This part joins a tension spring to the top of a wheel arm on a tracked robot.
- It sits between two arm plates, 10 mm apart. An M4 screw comes through a 4.5 mm hole in each plate and reaches 4.7 mm past the plate's inner face.
- The spring has a closed eye that should sit in the middle between the plates and must not come off. Two springs are in use: 1.9 mm wire with an eye 6.0 mm inside, and 1.5 mm wire with 6.8 mm.
- The eye has to go on before the pin is slid between the plates.
- The heavier spring pulls up to 174 N, and the eye rocks a little as the arm swings.
- Outdoors, wet and dirty.
- Eight in each robot, 2,400 a year.

A closed eye can only slip on from an end, so the pin is stepped. One end is 5.8 mm across, which passes through both eyes; the other is 7 mm, which stops both. The shoulder lies 1.08 mm off the middle, so the 1.9 mm wire rests against it almost exactly centred. On the thin side only the spring's line of pull keeps the eye there, and the arm plate stops it from coming off.

The pin is 10 mm long, and the plates are clamped on its ends. An M4 thread runs right through; the two screws reach 9.4 mm between them and don't meet.

The thread leaves a thin wall under the eye, so I check it there as a tube, 5.8 by 4 mm. The moment is 174 x 10 / 4 = 435 N mm and the modulus 14.8 mm³, which gives 29 MPa. Free-cutting steel is ample and turns quickly from 8 mm bar. Zinc plating keeps the rust off.

CAD program (FreeCAD, mm):

```python
"""Spring pin. Its thin end goes through a spring's closed eye, up to the shoulder"""

import math
import FreeCAD as App
import Part
from FreeCAD import Vector

arm_gap = 10
anchor_d = 7
groove_d = 5.8
groove_w = 2.15


def turned(profile):
    """A round piece about Z from its half section (radius, z)."""
    points = [Vector(r, 0, z) for r, z in profile]
    face = Part.Face(Part.makePolygon(points + points[:1]))
    return face.revolve(Vector(0, 0, 0), Vector(0, 0, 1), 360)


def band(d, z0, z1, c0=0.0, c1=0.0):
    """One diameter of a half section from z0 to z1, chamfered at either end; a negative chamfer opens a bore."""
    way = math.copysign(1, z1 - z0)
    start = [(d / 2 - c0, z0), (d / 2, z0 + way * abs(c0))] if c0 else [(d / 2, z0)]
    end = [(d / 2, z1 - way * abs(c1)), (d / 2 - c1, z1)] if c1 else [(d / 2, z1)]
    return start + end


edge_break = 0.3

b, g = arm_gap / 2, groove_w / 2

result = turned(band(anchor_d, -b, -g, edge_break) + band(groove_d, -g, b) + band(4, b, -b))  # M4
Part.show(result)
```
